A robot vacuum cleaner starts and stops with one push on its deck, and this part passes the push to a switch below. Datum: robot's centre at the floor, x back, z up.

- Well: 20.6 (x) by 29.6 mm (y), corner radius 7.3, centred at x -53, open at the deck, z 57. A notch in its front wall, 4 mm wide about y 0 and up to z 55.2, takes the vestige of the part's gate, 0.5 mm high at most.
- A ledge at z 53.5 leaves an 18 x 27 mm opening. At each y end a window 4.4 mm wide passes through it, with a catching edge at y ±14.65, z 50.5.
- Switch plunger: 3.5 mm across, top at z 51.8, centred in the well; 2.5 N, 0.3 mm stroke.
- A lamp must show through at x -47.3, y 0.
- The part goes in from above, after the deck is on, and stays in.
- The deck can sink 0.1 mm under a hand, and this must not work the switch.
- Quantity: 200,000 a year.

A cap of ABS, 20 x 29 mm, leaves 0.3 mm all round and sits 0.3 mm below the deck, so a flat hand meets the deck first. It is moulded in one piece with its stem and clips. The gate is low on the front of the skirt, facing the well's notch: elsewhere on the skirt its vestige would rub in the 0.3 mm gap. The stem, 3.6 mm across at its tip, rests on the plunger. It is cored with a 1.6 mm hole to avoid a sink mark on the face, and a second 1.6 mm hole lets the lamp through.

Two clips snap under the window edges with 0.4 mm of grip. Slits carry each spring up through the skirt to the cap, 5.4 mm above the barb: 1.5 x 1 x 0.4/5.4² = 2.1 % strain, once, at assembly. Without the slits it would be 3.9 %. The barbs sit 0.4 mm below their edges, so a deck that sinks 0.1 mm does not pull the button down.

The skirt ends 0.5 mm above the ledge. Under a push at the centre the switch therefore bottoms first, and the ledge helps only once the board gives 0.2 mm. A push off the centre tips the cap onto the ledge first and takes more force. At 5 mm toward the front or back, the cap turns about the skirt's edge, 10 mm out, and bears on the plunger's rim, 1.75 mm out: 2.5 x 8.25/5 = 4.1 N.

CAD program (CadQuery, mm):

```python
"""Button."""

import math
import cadquery as cq

WALL = 1.2
THIN = 1.0
DRAFT = 0.7
SHUT_OFF = 3.5
BLEND = WALL / 2
BUTTON_X, BUTTON_L, BUTTON_W, BUTTON_CORNER, BUTTON_Z = -53, 20, 29, 7, 56.7
LAMP_X = -47.3
LAMP_D = 1.6
BUTTON_FOOT = 54
BUTTON_LIFT = 0.4
CLIP_W, CLIP_Z, CLIP_PLAY, CLIP_GRIP = 3.6, 50.5, 0.15, 0.4  # the button's two clips
BOARD_Z = 45.6
BOARD_T = 1.2
BOARD_TOP = BOARD_Z + BOARD_T
SWITCH_H = 5


def lean(height, angle=DRAFT):
    return height * math.tan(math.radians(angle))


def hook_section(root, edge, grip, ramp, lead, thickness=THIN):
    """A spring leg that hangs from z = root with its face on x = 0. Its barb reaches under an edge (x, z); the holding face falls by the ramp angle, and a lead-in follows."""
    x, z = edge
    tip = z - lean(grip, ramp)
    foot = tip - 0.25 - lead
    return [(-thickness, root), (0, root), (0.08, z + lean(x - 0.08, ramp)), (x + grip, tip), (x + grip, tip - 0.25), (0.15, foot), (0.1 - thickness, foot)]


def button_outline(grow=0.0):
    return (
        cq.Sketch()
        .rect(BUTTON_L + 2 * grow, BUTTON_W + 2 * grow)
        .vertices()
        .fillet(BUTTON_CORNER + grow)
    )


CEILING = BUTTON_Z - WALL
STEM_Z = BOARD_TOP + SWITCH_H

button = (
    cq.Workplane("XY", origin=(BUTTON_X, 0, BUTTON_FOOT))
    .placeSketch(button_outline())
    .extrude(BUTTON_Z - BUTTON_FOOT)
    .faces(">Z")
    .edges()
    .fillet(0.4)
)

# two clips that keep it in the shell, and the stem on the switch
cavity = (
    cq.Workplane("XY", origin=(BUTTON_X, 0, BUTTON_FOOT))
    .placeSketch(button_outline(-THIN))
    .extrude(CEILING - BUTTON_FOOT, taper=4)
    .faces(">Z")
    .edges()
    .fillet(BLEND)
)
button = button.cut(cavity)

# slits free the rim above each clip, so that it bends from the plate
slits = (
    cq.Workplane("XY", origin=(BUTTON_X, 0, BUTTON_FOOT))
    .rarray(CLIP_W + 1, BUTTON_W - 1, 2, 2)
    .rect(1, 3)
    .extrude(CEILING - BUTTON_FOOT)
)
button = button.cut(slits)

# the clip's sides close in from the root, in line with the steel that forms its barb
section = hook_section(BUTTON_FOOT, (CLIP_PLAY, CLIP_Z - BUTTON_LIFT), CLIP_GRIP, 0, 0.9)
clip_sides = (
    cq.Workplane("XY", origin=(BUTTON_X, BUTTON_W / 2, BUTTON_FOOT))
    .rect(CLIP_W, 6)
    .extrude(section[-1][1] - 1 - BUTTON_FOOT, taper=SHUT_OFF)
)
clip = (
    cq.Workplane("YZ", origin=(BUTTON_X, BUTTON_W / 2, 0))
    .polyline(section)
    .close()
    .extrude((CLIP_W + 1) / 2, both=True)
    .intersect(clip_sides)
)
button = button.union(clip).union(clip.mirror("XZ"))

stem = (
    cq.Workplane("XY", origin=(BUTTON_X, 0, STEM_Z))
    .circle(3.6 / 2)
    .extrude(CEILING - STEM_Z, taper=-DRAFT)
)
stem_hole = (
    cq.Workplane("XY", origin=(BUTTON_X, 0, STEM_Z))
    .circle(1.6 / 2)
    .extrude(CEILING - STEM_Z)
)
lamp_hole = (
    cq.Workplane("XY", origin=(LAMP_X, 0, BUTTON_FOOT))
    .circle(LAMP_D / 2)
    .extrude(BUTTON_Z - BUTTON_FOOT)
)

result = button.union(stem).cut(stem_hole).cut(lamp_hole)
```
